A cover is wanted for a quadcopter's flight controller, 1,000 a year. It stands on a flat base; heights count from there. The circuit board's top is at 4.2 mm, and four 2.2 × 13 mm screws on a 45 × 30.5 mm pattern go down through cover and board into the base. Sockets 4.25 mm high, on tongues of the board 1.4 mm wider than themselves, face outward, with mouths 26.9 mm from the centre at both ends (two each, at y = ±7 mm, 8 to 11 mm wide) and 19.9 mm at the back (12 mm wide, at x = 11 mm). A USB socket, 7.5 × 2.5 mm, is at the back at x = -11 mm, with its mouth 19.1 mm from the centre. A 6 mm button comes through the middle of the front at 7.3 mm height. A buzzer inside must be heard. A shelf passes 19.6 mm up.

The cover has to drop over sockets that already stick out, so each socket and the button gets a notch that runs down to the rim. It is a box 54 × 40 mm and 12.6 mm high with 1.6 mm walls, which puts the signal sockets' mouths level with its faces, and the USB socket's 0.8 mm behind. The signal notches end 0.8 mm above their sockets, and the button's has a round top.

It is moulded in ABS, parted at the rim. The walls have 1° of draft, but the notches' sides lean 3°, because the two mould halves shut against each other there and would wear at a steeper angle.

Four bosses reach down to the board's top and clamp it when the screws are tightened. Each is tied into its corner, and a recess 4.6 mm across and 1.6 mm deep takes the screw's head. Three 1.6 mm holes in the roof let the buzzer's sound out.

The model, in CadQuery:

```python
"""Case cover. z = 0 is 2.4 mm below the face of the base on which the cover stands; the front faces -y."""

import math
import cadquery as cq

DRAFT = 1
SHUT_OFF = 3  # lean of the notches' sides, along which the mould's halves shut on each other
PILOT_CLEAR = 2.4
CASE_L, CASE_W, CASE_H, CASE_WALL, CASE_CORNER = 54, 40, 15, 1.6, 3
CASE_FLOAT = 0.8
CASE_RIM = CASE_FLOAT + CASE_WALL
FC_BOARD, FC_BOARD_Z, FC_HOLES = (49.6, 35.6, 1.6), 5, (45, 30.5)
FC_TOP = FC_BOARD_Z + FC_BOARD[2]
CASE_POST_D, CASE_BOSS_D, CASE_RECESS = 4.6, 7, (4.6, 1.6)
GH_SOCKET = (4.05, 9.5, 4.25)
GH_PITCH = 1.25
GH_NOTCH = (1.7, 0.8)
PORT_X, PORT_Y = CASE_L / 2 - 0.1, CASE_W / 2 - 0.1  # the sockets' mouths are flush with the wall
FC_SOCKETS = ((-PORT_X, -7.2, 180), (-PORT_X, 7.2, 180), (PORT_X, -7.2, 0), (11, PORT_Y, 90))  # mouth x, y, and the way it faces
NAV_SOCKET = (PORT_X, 6.8, 0)  # for a satellite receiver with its own compass
SENSE_POLES, SIGNAL_POLES, NAV_POLES, THROTTLE_POLES = 4, 5, 6, 7
FC_POLES = (SENSE_POLES, SIGNAL_POLES, SIGNAL_POLES, THROTTLE_POLES)  # cells, radio, power, throttle
USB_SOCKET, USB_AT = (5, 7.5, 2.5), (-11, FC_BOARD[1] / 2 + 1.3, 90)  # Micro-B
BUTTON_D = 6
BUTTON_Z = FC_TOP + 3.1
SOUND_HOLES, SOUND_HOLE_D = ((-13, -10), (-10, -10), (-7, -10)), 1.6
PORT_PLAY = 0.4


def lean(height, angle=DRAFT):
    return height * math.tan(math.radians(angle))


def under(z):
    """A workplane at height z that looks down."""
    return cq.Workplane(cq.Plane((0, 0, z), (1, 0, 0), (0, 0, -1)))


def pin(d, z_root, z_end, angle=DRAFT):
    """A drafted pin or cored hole that is d across at z_root and narrows toward z_end."""
    tip = d / 2 - lean(abs(z_end - z_root), angle)
    return (
        cq.Workplane("XZ")
        .polyline([(0, z_root), (d / 2, z_root), (tip, z_end), (0, z_end)])
        .close()
        .revolve(360, (0, 0), (0, 1))
    )


def at_fc_holes(body):
    return cq.Workplane("XY").rarray(*FC_HOLES, 2, 2).eachpoint(body.val())


def facing(x, y, angle):
    return cq.Location((x, y, 0), (0, 0, 1), angle)


def gh_width(poles):
    return GH_SOCKET[1] + (poles - SIGNAL_POLES) * GH_PITCH


GH_PORTS = [(facing(*socket), poles) for socket, poles in zip((*FC_SOCKETS, NAV_SOCKET), (*FC_POLES, NAV_POLES))]


def hood(length, width, corner, z0, z1, edge):
    """A drafted box with a rounded top edge."""
    return (
        cq.Workplane("XY", origin=(0, 0, z0))
        .placeSketch(cq.Sketch().rect(length, width).vertices().fillet(corner))
        .extrude(z1 - z0, taper=DRAFT)
        .faces(">Z")
        .edges()
        .fillet(edge)
    )


def notch(width, z0, z1, depth, out, arched=False):
    """A drafted notch in a wall that faces +x, open toward z0: it reaches from depth behind the wall's face to so far outside it."""
    slant = lean(z1 - z0, SHUT_OFF)
    cut = (
        cq.Workplane("YZ", origin=(-depth, 0, 0))
        .polyline([(-width / 2 - slant, z0), (width / 2 + slant, z0), (width / 2, z1), (-width / 2, z1)])
        .close()
        .extrude(depth + out)
    )
    if arched:
        cut = cut.edges("|X").edges(">Z").fillet(width / 2)
    return cut.val()


def case_body():
    return hood(CASE_L, CASE_W, CASE_CORNER, CASE_RIM, CASE_H, 1)


def case_screw_holes():
    hole = pin(PILOT_CLEAR + 0.3, CASE_H, FC_TOP).union(pin(CASE_RECESS[0], CASE_H, CASE_H - CASE_RECESS[1]))
    return at_fc_holes(hole)


def case_notches(out=1):
    """For the signal sockets, the USB socket and the button."""
    depth, button = 1.5 * CASE_WALL, BUTTON_D + PORT_PLAY
    signals = [
        notch(gh_width(poles) + GH_NOTCH[0], CASE_RIM, FC_TOP + GH_SOCKET[2] + GH_NOTCH[1], depth, out).moved(place)
        for place, poles in GH_PORTS
    ]
    usb = notch(USB_SOCKET[1] + 3 * PORT_PLAY, CASE_RIM, FC_TOP + USB_SOCKET[2] + 1.5 * PORT_PLAY, CASE_WALL, out)
    push = notch(button, CASE_RIM, BUTTON_Z + button / 2 + 0.1, depth, out, arched=True)
    return [*signals, usb.moved(facing(*USB_AT)), push.moved(facing(0, -CASE_W / 2, -90))]


roof = CASE_H - CASE_WALL
bosses = (
    under(roof)
    .rarray(FC_HOLES[0] + 4, FC_HOLES[1] + 4, 2, 2)  # ties each boss into its corner
    .rect(6, 6)
    .extrude(roof - FC_TOP, taper=DRAFT)
    .union(at_fc_holes(pin(CASE_POST_D + 0.8, roof, FC_TOP)))
    .union(at_fc_holes(pin(CASE_BOSS_D, CASE_H - 1.2, roof - CASE_WALL)))
)
room = hood(CASE_L - 2 * CASE_WALL, CASE_W - 2 * CASE_WALL, CASE_CORNER - CASE_WALL, CASE_RIM, roof, 0.5)
cover = case_body().cut(room.cut(bosses)).cut(case_screw_holes())
for opening in case_notches():
    cover = cover.cut(opening)
sound_holes = (
    cq.Workplane("XY", origin=(0, 0, roof))
    .pushPoints(SOUND_HOLES)
    .circle(SOUND_HOLE_D / 2)
    .extrude(CASE_WALL)
)

result = cover.cut(sound_holes)
```
